A lantern's fuel tank needs a lid that also holds the burner. Heights are from the underside of the burner's plate, which must sit flat on this part.

- Burner: a round shank 22.9 mm across with two opposite round lugs, 1 mm high and 4 mm wide. When it is home, their upper sides lie 3.9 mm down. It goes on by hand in under half a turn, and must pull down tight although parts vary by 0.2 mm.
- The plate has air holes on a 20 mm radius, which need open space below them.
- Tank body: 69.2 mm bore, rim at -0.6 mm. Its edge is folded outward and down to -3.5 mm, 71.5 mm across. The joint must be fuel-tight.
- The tank lifts out through a 76.5 mm bore, with 1.5 mm for air all round.
- The full tank, 2.5 N, is lifted by its burner; allow 5 N.
- Yearly need: 50,000.

A bayonet gives the short turn. The collar, 23.2 mm in bore, has two gates 4.8 mm wide for the lugs. Its lower edge slopes at 7° and is lowest midway between the gates. A sixth of a turn draws the burner down 0.7 mm. Since the slope runs on for another 30°, scatter changes the angle at which it tightens, not the height. The wedge holds itself if friction is above tan 7° = 0.12.

The plate rests on a raised land round the collar, out to an 18 mm radius. Beyond that the panel drops almost 3 mm, so air reaches the plate's holes.

At the outside, the edge folds over and under the body's hook in a double seam, which is then soldered. It measures 72.3 mm across, leaving 2.1 mm all round in the bore.

The part is drawn from 0.38 mm DC01 steel, with the collar trimmed and its gates punched, and then tinned. The load is too small to need more.

The part in CadQuery (millimetres):

```python
"""Fount top: the tank's lid.

Z = 0 is the floor under the lantern; the underside of the burner's plate, the brief's datum, is at PLATE_Z = 68.44.
"""

from math import radians, tan
import cadquery as cq

SHAFT_D = 2
T = 0.46
FOUNT_T = 0.38
SHAFT_Z = 70
BEARING_D = SHAFT_D + 0.2
PLATE_Z = SHAFT_Z - BEARING_D / 2 - T
FOUNT_R = 35
SEAM_Z = 67.5
SEAM_H = 2.6
PANEL_Z = 65.3
FOLD = FOUNT_T / 2
COLLAR_R, COLLAR_H, LAND_R = 11.6, 5, 18
FOUNT_TOP_DRAWN = [(COLLAR_R + FOUNT_T, PLATE_Z - COLLAR_H), (COLLAR_R + FOUNT_T, PLATE_Z - FOUNT_T, 0.8), (LAND_R, PLATE_Z - FOUNT_T, 1.5),
                   (LAND_R + 3.5, PANEL_Z, 2), (FOUNT_R - FOUNT_T, PANEL_Z, 1.2), (FOUNT_R - FOUNT_T, SEAM_Z + FOUNT_T, 3 * FOLD)]
FOUNT_TOP = FOUNT_TOP_DRAWN + [(FOUNT_R + 2 * FOUNT_T, SEAM_Z + FOUNT_T, 3 * FOLD), (FOUNT_R + 2 * FOUNT_T, SEAM_Z - SEAM_H, FOLD),
                               (FOUNT_R + FOUNT_T, SEAM_Z - SEAM_H, FOLD), (FOUNT_R + FOUNT_T, SEAM_Z - 0.8)]
SHANK_R = COLLAR_R - 0.15
LUG_H = 1
RAMP_Z = PLATE_Z - 4.6
RAMP = radians(7)
GATE_R = SHANK_R + LUG_H + 0.3
GATE_W = 4.8
RAMP_CUT = [(0, RAMP_Z), (-GATE_R, RAMP_Z + GATE_R * tan(RAMP)), (-GATE_R, RAMP_Z - 1), (GATE_R, RAMP_Z - 1), (GATE_R, RAMP_Z + GATE_R * tan(RAMP))]


def path(outline, corners):
    """Straights through the corners, joined by arcs."""
    points = [cq.Vector(*c[:2]) for c in corners]
    at = points[0]
    for a, b, c, (*_, radius) in zip(points, points[1:], points[2:], corners[1:]):
        into, out = (b - a).normalized(), (c - b).normalized()
        reach = radius * tan(into.getAngle(out) / 2)
        start = b - into * reach
        assert (start - at).dot(into) > -1e-4, f"no room for the bend at {b}"
        if (start - at).Length > 1e-4:
            outline = outline.lineTo(start.x, start.y)
        at = b + out * reach
        outline = outline.tangentArcPoint((at.x, at.y), relative=False)
    return outline.lineTo(points[-1].x, points[-1].y)


def beside(corners, gauge):
    """The corners of a section's other face."""
    points = [cq.Vector(*c[:2]) for c in corners]
    along = [(b - a).normalized() for a, b in zip(points, points[1:])]
    left = [cq.Vector(-v.y, v.x) for v in along]
    moved = []
    for point, a, b, corner in zip(points, left[:1] + left, left + left[-1:], corners):
        p = point + (a + b) * (gauge / (1 + a.dot(b)))
        moved.append((p.x, p.y, *[r - gauge * (1 if a.cross(b).z > 0 else -1) for r in corner[2:]]))
    return moved


def section(corners, gauge):
    """The cut face of a sheet."""
    other = beside(corners, gauge)[::-1]
    outline = path(cq.Workplane("XZ").moveTo(*corners[0][:2]), corners)
    return path(outline.lineTo(*other[0][:2]), other).close()


def shell(corners, gauge):
    return section(corners, gauge).revolve(360, (0, 0, 0), (0, 1, 0))


corners = FOUNT_TOP

gate = cq.Workplane("XY", origin=(0, 0, PLATE_Z)).box(2 * GATE_R, GATE_W, 3 * COLLAR_H)
ramps = cq.Workplane("XZ").polyline(RAMP_CUT).close().extrude(GATE_R, both=True)

result = shell(corners, FOUNT_T).cut(gate).cut(ramps)
```
